This closes the front of a washing drone's lower body. Positions in mm from the centre plane, the joint with the rear half, and the deck's underside.

- The rear half has a tongue 13 long that enters this part, 2.2 inside the outer skin and glued to it, with six screw bosses 7 ahead of the joint.
- Arm spigots 26 diameter, 25 long, O-ring 18 inward, M4 cross screws 8 inward, tops 10° back: flanges 71 out, 116 ahead, 39 below, pointing 23° forward and 3° up. Each carries 45 N, 327 outboard.
- Deck and nose screws: 45 out, 22 and 72 ahead; one central, 115 ahead. A gasket squeezed to 2 seals the deck.
- Power board screws: 28 out, 44 ahead, 64 below.
- Washing unit: two M4 screws, 16 out, 81 ahead, 93 below, sharing 15 N down, 12 N back.
- Front face, 126 ahead: bracket screws 13 out, 43 below; 8 mm socket 16 left, 15 below.
- Hosed. 100 a year, no large moulds.

Each arm brings 45 N x 0.327 m = 14.7 N m to its flange, and more at the socket's inner end. Ties of 20 x 5 mm above and below the sockets cross the body, so the crosswise parts of the two arms' moments meet there: 45 N x 0.332 m over 31.4 mm, about 480 N in each tie, or 5 MPa. The 2 mm skin keeps its shape and the water out, and carries the arms' lift back to the rear half: 90 N x 0.244 m = 22 N m at the joint. On a section modulus of about 8600 mm³ that is 2.6 MPa, which it bears easily.

A hundred a year with no large mould points to sintered PA12, which also forms the slanting sockets in one piece with the shell. Each socket's mouth has a 20 degree lead-in, 2 mm long, so that the seal on the spigot isn't cut there as it goes in. Further in, the seal is squeezed past the two 4.5 mm cross-screw holes. On its spigot it is 27 mm across against the bore's 26.2, so with 0.1 mm of play it swells up to 0.5 mm into each hole, where a sharp inner edge would nick it. The holes are therefore countersunk from inside, 0.6 mm deep at 45 degrees. That keeps their own edges out of the seal's reach and leaves 2.8 mm of wall under each screw's head. The blunt corners left at the bore are rubbed round with fine abrasive paper before the arm is fitted.

The skin simply laps over the rear half's tongue. Its screw holes are 3.4 mm and spot-faced to 6.5, to give the heads a flat seat on sloping walls. The washing unit hangs on two pads with 5 mm holes for melted-in M4 inserts. The bracket's screws cut their own threads in bosses behind the front wall.

The model, in CadQuery:

```python
"""Front hull. +y is forward and z up; the joint with the rear half is at y = 40, the deck's underside at z = 294."""

from math import radians, tan
import cadquery as cq

WALL = 2  # sintered nylon shells
GLUE_PLAY = 0.2
BOSS_D, PILOT_D, PILOT_DEPTH = 7, 2.3, 10.5  # bosses for ST2.9 screws
CLEAR = {3: 3.4, 4: 4.5}  # ISO 273 clearance holes
BELLY_Z = 205
DECK_Z = 294
GASKET_GAP = 2
RIM_W = 5
BOW_Y = 166
SPLIT_Y = 40
HULL = [(BELLY_Z, 42, -128, 142, (10, 16), (10, 16)), (220, 50, -135, 156, (15, 24), (15, 24)),
        (242, 52, -141, BOW_Y, (17, 27), (17, 27)), (276, 54, -150, BOW_Y, (20, 32), (20, 32)),
        (DECK_Z - GASKET_GAP, 54, -146, BOW_Y, (20, 32), (20, 32))]
CORNER_R = 6
TIE, TIE_Z = (20, 5), 15.7  # ties above and below each pair of arm sockets
LAP_Y, LAP_X, LAP_Z = SPLIT_Y + 7, 14, (231, 283)  # screws through the hull's lap
SIDES = (1, -1)
SIDE_NOSE_SCREWS = [(s * x, y) for x, y in ((45, 62), (45, 112)) for s in SIDES]
BOW_SCREW = (0, 155)
POWER_Y = 20
POWER_Z = 230
POWER_HOLES = [(s * 28, 64) for s in SIDES]
PORT_X, PORT_Z, PORT_D = -16, 279, 8  # M8 accessory socket
FRONT = dict(at=(372, 284, 272), sweep=23, reach=302, cant=-10)
DIHEDRAL = 3
FLANGE_D = 35
FLANGE_X = -25
SPIGOT_D, SPIGOT_X, ROOT_SCREW_X, ROOT_SEAT = 26, -50, -33, 16.5
ARM_SOCKET_END = -68  # the hull's socket runs on through the skin all round
ARM_SOCKET_LEAD = 2  # ISO 3601-2 lead-in for the spigot's O-ring, under the root's flange
ARM_HOLE_SINK = 0.6  # the cross-screw holes are countersunk this deep from inside, as the O-ring swells 0.5 into them on its way; rub the corners round
BRACKET_Z = 251
BRACKET_SCREW_X = 13
MOUNT_TOP = 201
MOUNT_SCREWS = [(s * 16, 121) for s in SIDES]
GLAND_ANGLE = 20


def pod_frame(arm, side):
    x, y, z = arm["at"]
    return (cq.Location((side * x, y, z), (0, 0, 90 - side * (90 - arm["sweep"])))
            * cq.Location((0, 0, 0), (0, -DIHEDRAL, 0)))


def hinge_frame(arm, side):
    """x runs out along the arm from its folding hinge, z along its cross screws."""
    return pod_frame(arm, side) * cq.Location((-arm["reach"], 0, 0), (-side * arm["cant"], 0, 0))


def hull_half_width(z):
    low, high = next((a, b) for a, b in zip(HULL, HULL[1:]) if a[0] <= z <= b[0])
    return low[1] + (high[1] - low[1]) * (z - low[0]) / (high[0] - low[0])


HINGES = [hinge_frame(FRONT, side) for side in SIDES]
LAP_SCREWS = ([((s * (hull_half_width(z) - 0.4), LAP_Y, z), (s, 0, 0)) for z in LAP_Z for s in SIDES]
              + [((s * LAP_X, LAP_Y, BELLY_Z + 0.4), (0, 0, -1)) for s in SIDES])


def disc(d, z0, z1, point, z_dir):
    """A round bar from z0 to z1 along z_dir, measured from a point."""
    plane = cq.Plane(origin=point, normal=z_dir)
    return cq.Workplane(plane).workplane(offset=z0).circle(d / 2).extrude(z1 - z0)


def discs(points, d, z0, z1):
    """Upright round bars."""
    return cq.Workplane("XY", origin=(0, 0, z0)).pushPoints(points).circle(d / 2).extrude(z1 - z0)


def plan(row, inset=0, lift=0):
    """A shell's outline at one row: an oblong with cut and rounded corners."""
    z, half, rear, front, (rx, ry), (fx, fy) = row
    w, y0, y1, less = half - inset, rear + inset, front - inset, 0.5 * inset
    right = [(w - rx + less, y0), (w, y0 + ry - less), (w, y1 - fy + less), (w - fx + less, y1)]
    points = right + [(-x, y) for x, y in reversed(right)]
    outline = cq.Wire.makePolygon([cq.Vector(x, y, z + lift) for x, y in points], close=True)
    return outline.fillet2D(max(CORNER_R - inset, 1), outline.Vertices())


def skin(rows, inset=0, floor=0, roof=0):
    """The solid through a shell's rows; inset, floor and roof give the room inside it."""
    lifts = [floor] + [0] * (len(rows) - 2) + [-roof]
    return cq.Workplane(obj=cq.Solid.makeLoft([plan(row, inset, lift) for row, lift in zip(rows, lifts)], True))


def screw_bosses(body, points, z0, z1, depth=PILOT_DEPTH):
    return body.union(discs(points, BOSS_D, z0, z1)).cut(discs(points, PILOT_D, z1 - depth, z1))


def hull_braces():  # they take the arms' moments across the body
    middle = cq.Location(((SPIGOT_X + ARM_SOCKET_END) / 2, 0, 0))
    _, y, z = (HINGES[0] * middle).toTuple()[0]
    ties = (
        cq.Workplane("XY")
        .pushPoints([(0, y, z + s * TIE_Z) for s in SIDES])
        .box(200, *TIE)
    )
    return ties.intersect(skin(HULL, WALL / 2, WALL / 2))


# shell, open at the deck inside its rim
p = skin(HULL).cut(skin(HULL, WALL, WALL, 3))
p = p.cut(cq.Workplane(obj=cq.Solid.extrudeLinear(plan(HULL[-1], RIM_W), [], cq.Vector(0, 0, -4))))

# deck screws, with webs to the skin
webs = cq.Workplane("XY", origin=(0, 0, DECK_Z - GASKET_GAP - 0.5))
p = p.union(webs.pushPoints([(x * 1.1, y) for x, y in SIDE_NOSE_SCREWS]).rect(7, 2).extrude(-11))
p = p.union(
    cq.Workplane("XY", origin=(0, 0, DECK_Z - GASKET_GAP - 0.5))
    .center(BOW_SCREW[0], BOW_SCREW[1] + 5)
    .rect(2, 10)
    .extrude(-11)
)
p = screw_bosses(p, SIDE_NOSE_SCREWS + [BOW_SCREW], DECK_Z - 14, DECK_Z, 12)
p = screw_bosses(p, [(x, POWER_Y + y) for x, y in POWER_HOLES], BELLY_Z + 1, POWER_Z)
p = p.union(hull_braces())
p = p.union(discs(MOUNT_SCREWS, 11, MOUNT_TOP, BELLY_Z + 7))
p = p.cut(discs(MOUNT_SCREWS, 5, MOUNT_TOP, MOUNT_TOP + 8))

# arm sockets
throat = (SPIGOT_D + GLUE_PLAY) / 2
socket = (
    cq.Workplane("YZ", origin=(ARM_SOCKET_END, 0, 0))
    .circle(FLANGE_D / 2)
    .extrude(FLANGE_X - ARM_SOCKET_END)
)
bore = (
    cq.Workplane("XY")
    .polyline([
        (ARM_SOCKET_END, 0),
        (ARM_SOCKET_END, throat),
        (FLANGE_X - ARM_SOCKET_LEAD, throat),
        (FLANGE_X, throat + ARM_SOCKET_LEAD * tan(radians(GLAND_ANGLE))),
        (FLANGE_X, throat),
        (FLANGE_X + 12, throat),
        (FLANGE_X + 12, 0),
    ])
    .close()
    .revolve(360, (0, 0, 0), (1, 0, 0))
)
screw_r = CLEAR[4] / 2
cross_screw = (
    cq.Workplane("XZ", origin=(ROOT_SCREW_X, 0, 0))
    .polyline([
        (0, throat - 1),  # starts 1 inside the bore
        (screw_r + 1 + ARM_HOLE_SINK, throat - 1),
        (screw_r, throat + ARM_HOLE_SINK),
        (screw_r, ROOT_SEAT),
        (8.5 / 2, ROOT_SEAT),
        (8.5 / 2, 20),
        (0, 20),
    ])
    .close()
    .revolve(360, (0, 0, 0), (0, 1, 0))
)
for hinge in HINGES:
    p = p.union(cq.Workplane(obj=socket.val().moved(hinge)))
for hinge in HINGES:
    p = p.cut(cq.Workplane(obj=bore.val().moved(hinge)))
    for screw in (cross_screw, cross_screw.mirror("XY")):
        p = p.cut(cq.Workplane(obj=screw.val().moved(hinge)))

# joint with the rear half
p = p.cut(cq.Workplane("XY", origin=(0, SPLIT_Y - 200, 250)).box(300, 400, 200))
for point, z_dir in LAP_SCREWS:
    p = p.cut(disc(CLEAR[3], -4, 1, point, z_dir))
    p = p.cut(disc(6.5, 0, 2, point, z_dir))

# bow
for s in SIDES:
    point = (s * BRACKET_SCREW_X, BOW_Y, BRACKET_Z)
    p = p.union(disc(BOSS_D, -10.5, -1, point, (0, 1, 0)))
    p = p.cut(disc(PILOT_D, -9, 0, point, (0, 1, 0)))
p = p.cut(disc(PORT_D + GLUE_PLAY, -3, 1, (PORT_X, BOW_Y, PORT_Z), (0, 1, 0)))

result = p
```
